A robot's 2.5 mm plastic deck lies on a sponge seal that pushes its edge up with 0.2 N/mm, and this part beneath must keep the edge from sagging more than 0.5 mm between the hold-down screws. From a datum on the hull's centre line, x toward the stern, M3 screws pass at (±177, ±123.5), (−218, 0), (208, 0) and, for rails, at x −200, −140, −65 and 10, y ±112; 6.35 mm antenna fittings pass at (55, ±121), and sockets and a hatch need x 39 to 195, y ±72 free. The hull's rim leaves x −225 to 215 and y ±129 with R24 corners, posts under the end screws have faces at x −221.4 and 211.4 and arms 22 mm below the deck, and a 6 mm thick link hanging from each corner screw must be kept from turning; 12 a year.

The long sides decide: 354 mm between corner screws. A flat strip would bend with the plastic, so the sheet needs depth. I fold 1.2 mm 5052 down by 20 mm along all four edges, which stays above the posts' arms.

Strip and flange together have about 1,900 mm⁴, so the sag is 5 × 0.2 × 354⁴ / (384 × 70,000 × 1,900) = 0.3 mm.

The flanges' outer faces stand 1 mm inside the rim. Their inner faces on the long sides lie 3.3 mm from the corner screws' axes, 0.3 mm from the links, and so stop them turning. The four flanges end before the corners, which need no welding.

Two large windows, 210 mm wide, clear the hatch and sockets and save mass; a 20 mm bar between them ties the sides. The corner screws' holes almost touch the bends, and those for the antennas and the end screws come within 2 mm of them, so these eight are drilled after folding, or they would be drawn oval.

The part in CadQuery (millimetres):

```python
"""Deck frame. Origin under the deck; z points down."""

import math

import cadquery as cq

LEFT, RIGHT = SIDES = (-1, 1)
FRONT, REAR = ENDS = (-1, 1)
CLEAR = {2: 2.4, 2.5: 2.9, 3: 3.4, 4: 4.5, 5: 5.5}  # holes for screws
HULL_BOW = -236
HULL_STERN = 226
HULL_HALF = 140
HULL_CORNER = 35
FRAME, FRAME_IN, FRAME_DEPTH = 1.2, 12, 20  # an aluminium frame stiffens the deck on its gasket
FRAME_WINDOWS, FRAME_WINDOW_HALF, FRAME_WINDOW_CORNER = ((-208, 0), (20, 199)), 105, 22
KEEPER = 6
KEEPER_PLAY = 0.3
DECK_POST_IN = 18
LATCH_X = 177
FITTING_X = 55
ANTENNA_Y = 121
ANTENNA_HOLE = 6.5
RAIL_Y = 112
RAIL_SCREW_X = (-200, -140, -65, 10)

DECK_POSTS = [(HULL_BOW + DECK_POST_IN, 0), (HULL_STERN - DECK_POST_IN, 0)]
KEEPERS = [(way * LATCH_X, s * (HULL_HALF - FRAME_IN - FRAME - KEEPER_PLAY - KEEPER / 2)) for s in SIDES for way in ENDS]
RAIL_SCREWS = [(x, s * RAIL_Y) for s in SIDES for x in RAIL_SCREW_X]
ANTENNAS = [(FITTING_X, s * ANTENNA_Y) for s in SIDES]
FRAME_HALF, FRAME_ENDS = HULL_HALF - FRAME_IN, (HULL_BOW + FRAME_IN, HULL_STERN - FRAME_IN)  # the flanges' outer faces
FRAME_SIDE, FRAME_END_HALF = (HULL_BOW + HULL_CORNER, HULL_STERN - HULL_CORNER), HULL_HALF - HULL_CORNER  # how far they run


def frame_plate():
    """The flat part of the deck's frame, out to where its bends begin."""
    bow, stern, side = FRAME_ENDS[0] + 2 * FRAME, FRAME_ENDS[1] - 2 * FRAME, FRAME_HALF - 2 * FRAME
    right = [(stern, FRAME_END_HALF), (FRAME_SIDE[1], side), (FRAME_SIDE[0], side), (bow, FRAME_END_HALF)]
    plate = cq.Workplane("XY").polyline(right + [(x, -y) for x, y in right[::-1]]).close().extrude(FRAME)
    for x0, x1 in FRAME_WINDOWS:
        window = (
            cq.Workplane("XY")
            .center((x0 + x1) / 2, 0)
            .rect(x1 - x0, 2 * FRAME_WINDOW_HALF)
            .extrude(FRAME)
            .edges("|Z")
            .fillet(FRAME_WINDOW_CORNER)
        )
        plate = plate.cut(window)
    return plate


def flange(plane, half_length):
    """A flange and its bend; the outer face is at the plane's x = 0."""
    bend = 2 * FRAME
    outer, inner = bend * math.sqrt(0.5), (bend - FRAME) * math.sqrt(0.5)
    return (
        cq.Workplane(plane)
        .moveTo(-bend, 0)
        .threePointArc((-bend + outer, bend - outer), (0, bend))
        .lineTo(0, FRAME_DEPTH)
        .lineTo(-FRAME, FRAME_DEPTH)
        .lineTo(-FRAME, bend)
        .threePointArc((-bend + inner, bend - inner), (-bend, FRAME))
        .close()
        .extrude(half_length, both=True)
    )


frame = frame_plate()
for way, x in zip(ENDS, FRAME_ENDS):
    frame = frame.union(flange(cq.Plane((x, 0, 0), (way, 0, 0), (0, -way, 0)), FRAME_END_HALF))
for s in SIDES:
    plane = cq.Plane((sum(FRAME_SIDE) / 2, s * FRAME_HALF, 0), (0, s, 0), (s, 0, 0))
    frame = frame.union(flange(plane, (FRAME_SIDE[1] - FRAME_SIDE[0]) / 2))

screw_holes = cq.Workplane("XY").pushPoints(RAIL_SCREWS + KEEPERS + DECK_POSTS).circle(CLEAR[3] / 2).extrude(FRAME)
antenna_holes = cq.Workplane("XY").pushPoints(ANTENNAS).circle(ANTENNA_HOLE / 2).extrude(FRAME)

result = frame.cut(screw_holes).cut(antenna_holes)
```
